In the base of a table-top robot arm, the motor drive that turns the whole arm must stand above the wiring, exactly on the arm's vertical axis. Counting up from the seat on the base plate, the support centres in the plate's 81 mm bore, 3 mm deep, and at 16 mm centres the drive's 81.96 mm spigot, 1 mm long; five M3 screws on an 89 mm circle, at 60° to 300° from the cable side, run up through it into the drive. It carries 40 N m of torque and 2 kN sideways, acting 40 mm above its top, inside a drum of 100 mm bore; a 70 mm circuit board hangs in it down to 10.4 mm, cables leave at 0°, motor leads come down at 30° on the screws' circle, and 1,200 are needed a year.

Both centring fits must share one axis, so this is a turned ring of 6061 tube: 96 mm outside, 82 mm inside, with an 80.96 mm spigot 2.5 mm long below. In the spigot and the lowest 1.5 mm above it the bore narrows to 78.16 mm, so the raw tube's bore must be smaller than that. The 82 mm bore itself receives the drive's spigot, and clears the board.

The screws hold the torque by friction. With 3 kN in each, 5 × 3,000 × 0.15 × 0.0445 = 100 N m, against 40. They don't hold the full sideways pull as well: the worst-placed screw then has to grip 2,000 / 5 + 40 / (5 × 0.0445) = 580 N, against 3,000 × 0.15 = 450. The drive can then shift by the 0.04 mm play of each centring fit, until the spigots take the pull and leave the torque to friction. The sideways pull makes 2 kN × 56 mm = 112 N m at the foot, which shifts the 15 kN of clamping force by only 7.5 mm, so the joint stays shut.

The cable side is cut away for 42° each way, which also frees the leads at 30°. The cut starts 2 mm up, so the foot stays a whole ring. Four scallops between the screws save weight and leave a 2.5 mm wall.

CAD program (CadQuery, mm):

```python
"""Stand of J1, the drive that turns the whole arm. Its two centring fits put J1 on the arm's vertical axis."""

import math
import cadquery as cq

SLIP = 0.04
LEAD = 0.3
CLEAR = {2: 2.4, 2.5: 2.9, 3: 3.4, 4: 4.5, 5: 5.5, 6: 6.6}  # ISO 273 medium
BORE, BOLT_R, BOLTS = 82, 44.5, 6
PLATE_D, PLATE_Z, PLATE_H = 96, -32, 3.5
WINDOW = 42
BASE_PILOT_Z = 6.5
WELL_D = 81
J1_Z = 58


def polar(r, angle):
    return r * math.cos(math.radians(angle)), r * math.sin(math.radians(angle))


def spaced(count, first=0):
    return [first + 360 * k / count for k in range(count)]


def curved_pocket(r, width, half, start, end):
    """A round-ended pocket on a circle about z, with its middle at +x."""
    inner, outer = r - width / 2, r + width / 2
    x, y = polar(r, half)
    dx, dy = polar(width / 2, half + 90)
    return (
        cq.Workplane("XY", origin=(0, 0, start))
        .moveTo(*polar(inner, -half))
        .threePointArc((inner, 0), polar(inner, half))
        .threePointArc((x + dx, y + dy), polar(outer, half))
        .threePointArc((outer, 0), polar(outer, -half))
        .threePointArc((x + dx, -y - dy), polar(inner, -half))
        .close()
        .extrude(end - start)
    )


BETWEEN_SCREWS = spaced(BOLTS, 30)[1:5]

r, bore, h, pilot = PLATE_D / 2, BORE / 2, J1_Z + PLATE_Z - PLATE_H - BASE_PILOT_Z, (WELL_D - SLIP) / 2

stand = (
    cq.Workplane("XZ")
    .polyline([
        (pilot - 1.4, -2.5),
        (pilot - LEAD, -2.5), (pilot, -2.5 + LEAD),
        (pilot, 0), (r, 0),
        (r, h - LEAD), (r - LEAD, h),
        (bore + LEAD, h), (bore, h - LEAD),
        (bore, 1.5), (pilot - 1.4, 1.5),
    ])
    .close()
    .revolve(360, (0, 0, 0), (0, 1, 0))
)

screw_holes = (
    cq.Workplane("XY")
    .pushPoints([polar(BOLT_R, a) for a in spaced(BOLTS)[1:]])
    .circle(CLEAR[3] / 2)
    .extrude(h)
)
stand = stand.cut(screw_holes)

# The opening at +x, where the cables leave.
reach = r + 5
window = (
    cq.Workplane("XY", origin=(0, 0, 2))
    .polyline([(0, 0), polar(reach, -WINDOW), (reach * 1.5, 0), polar(reach, WINDOW)])
    .close()
    .extrude(h)
)
stand = stand.cut(window)

pocket = curved_pocket(r + 1.5, 12, 18, 2, h)
for angle in BETWEEN_SCREWS:
    stand = stand.cut(pocket.rotate((0, 0, 0), (0, 0, 1), angle))

result = stand
```
